Datum: x from the light axis, y from the guide's middle line, z from the stage plate's top.
- Carries a microscope's slide holder sideways, from x −23 to +53 mm about its datum position.
- Runs in a plate channel 19.5 mm wide, floor at z −6.3, open above.
- Ball rows (3 mm) at y ±9.25, z −3.2. Its 1 mm wires, 130 mm long about x 2.5, lie 1.32 mm inboard of each row and 1.5 mm above and below it. One 1.5 mm cage pin per row at x 2.5.
- Holder on top, 0.2 mm above the plate: M3 at x −56 and 25, y −0.75.
- Rack below, top at z −6: M3 at x 38 and 88, y −3.25.
- Fixed M3 stop screw at x 75.5, y 4.75, tip at z −3; 13 N.
- Reads to 0.1 mm against a millimetre scale behind it, zero at x −50.5.
- Wiped with ethanol; 800 a year.

The carriage has to guide, stop and indicate from one body only 6.2 mm high. I mill it from 6061-T6 bar and anodise it. Both race grooves are cut from one zero, so they stay parallel.

The body is 17.5 mm wide, with grooves 4 mm high whose corners seat the wires. A 0.8 mm flange at the top widens it to 19.1 mm. That covers the ball rows and brings the vernier within 0.2 mm of the scale. The vernier has ten divisions over 9 mm, starting at x −27.5, so it reads zero at the left end of travel.

The stop slot is 79 mm long: 76 mm of travel plus the 3 mm screw. It ends at x 100, so the body runs on to 101.5. Its 3.5 mm depth clears the screw's tip by 0.5 mm. The rack's tapped holes are blind, which keeps the top closed there.

The model, in OpenSCAD:

```openscad
// Carriage. Origin on the middle line of the guide.

$fn = 96;

M3 = 3;
X_TRAVEL = [-23, 53];
BALL_D = 3;
WIRE_D = 1;
GROOVE_H = 4;
GAP = 1;
WIRE_UP = (GROOVE_H - WIRE_D) / 2;
WIRE_OUT = sqrt(pow((BALL_D + WIRE_D) / 2, 2) - pow(WIRE_UP, 2));
GROOVE_OUT = WIRE_OUT + WIRE_D / 2;
CAGE_PIN_D = 1.5;
CAGE_PIN_BORE = 5.5;
X_ROWS = [48, 66.5];
X_ROW_Z = -3.2;
X_MID = 10;
CARRIAGE_RACE_MID = X_MID - (X_TRAVEL[0] + X_TRAVEL[1]) / 4;
STOP_SLOT_W = 3.4;
X_STOP_TOP = -2.5;
TICK_DEPTH = 0.12;
TICK_ANGLE = 60;
TICK_LENGTHS = [4, 3, 2];
X_VERNIER_ZERO = -27.5;
VERNIER_STEPS = 10;
VERNIER_PITCH = 0.9;
CARRIAGE_X = [-66.5, 101.5];
CARRIAGE_Y = (X_ROWS[0] + X_ROWS[1]) / 2;
CARRIAGE_W = X_ROWS[1] - X_ROWS[0] - GAP;
CARRIAGE_TOP = 0.2;
CARRIAGE_Z = -6;
FLANGE_W = CARRIAGE_W + 2 * (GAP - 0.2);  // covers the ball rows, and brings the vernier up to its scale
FLANGE_T = 0.8;
DRIVE_X = 75.5;
DRIVE_Y = 44;
X_RACK_SCREWS = [38, 88];
X_RACK_SCREW_Y = 54;
BLIND_TAP_L = 4.75;
BLOCK_SCREWS = [-13, 18];
THUMB_X = [-56, 25];
THUMB_Y = 56.5;
eps = 0.01;

// Length of a tick: long at the tens, middling at the fives.
function tick_length(i) = TICK_LENGTHS[(i % 10 > 0 ? 1 : 0) + (i % 5 > 0 ? 1 : 0)];

// V grooves in a row along x, reaching from the edge toward +y.
module graduation(steps, pitch) {
    half = TICK_DEPTH * tan(TICK_ANGLE / 2);
    for (i = [0 : steps]) {
        length = tick_length(i);
        translate([i * pitch, length, 0])
            rotate([90, 0, 0])
                linear_extrude(length + eps)
                    polygon([[-half, 0], [0, -TICK_DEPTH], [half, 0], [half, eps], [-half, eps]]);
    }
}

// Middle and length of a slot that moves by travel over a standing M3 screw.
function stop_slot(travel) = [-(travel[0] + travel[1]) / 2, travel[1] - travel[0] + M3];

module slot(length, width) {
    hull()
        for (side = [-1, 1])
            translate([side * (length - width) / 2, 0])
                circle(d = width);
}

module profile() {
    difference() {
        union() {
            translate([-CARRIAGE_W / 2, CARRIAGE_Z])
                square([CARRIAGE_W, CARRIAGE_TOP - CARRIAGE_Z]);
            translate([-FLANGE_W / 2, CARRIAGE_TOP - FLANGE_T])
                square([FLANGE_W, FLANGE_T]);
        }
        for (side = [-1, 1])
            translate([side * (CARRIAGE_W + GAP) / 2, X_ROW_Z])
                square([2 * GROOVE_OUT, GROOVE_H], center = true);
    }
}

module carriage() {
    difference() {
        translate([CARRIAGE_X[0], 0, 0])
            rotate([90, 0, 90])
                linear_extrude(CARRIAGE_X[1] - CARRIAGE_X[0])
                    profile();

        for (x = THUMB_X)
            translate([x, THUMB_Y - CARRIAGE_Y, CARRIAGE_Z - eps])
                cylinder(d = M3, h = CARRIAGE_TOP - CARRIAGE_Z + 2 * eps);

        for (x = X_RACK_SCREWS)
            translate([x, X_RACK_SCREW_Y - CARRIAGE_Y, CARRIAGE_Z - eps])
                cylinder(d = M3, h = BLIND_TAP_L + eps);

        // cage pins, bored inward from the groove floors
        for (side = [-1, 1])
            translate([CARRIAGE_RACE_MID, side * ((CARRIAGE_W + GAP) / 2 - GROOVE_OUT), X_ROW_Z])
                rotate([side * 90, 0, 0])
                    translate([0, 0, -eps])
                        cylinder(d = CAGE_PIN_D, h = CAGE_PIN_BORE + eps);

        stop = stop_slot(X_TRAVEL);
        translate([DRIVE_X + stop[0], DRIVE_Y + BLOCK_SCREWS[1] - CARRIAGE_Y, CARRIAGE_Z - eps])
            linear_extrude(X_STOP_TOP - CARRIAGE_Z + eps)
                slot(stop[1], STOP_SLOT_W);

        translate([X_VERNIER_ZERO + VERNIER_STEPS * VERNIER_PITCH, FLANGE_W / 2, CARRIAGE_TOP])
            rotate([0, 0, 180])
                graduation(VERNIER_STEPS, VERNIER_PITCH);
    }
}

carriage();
```
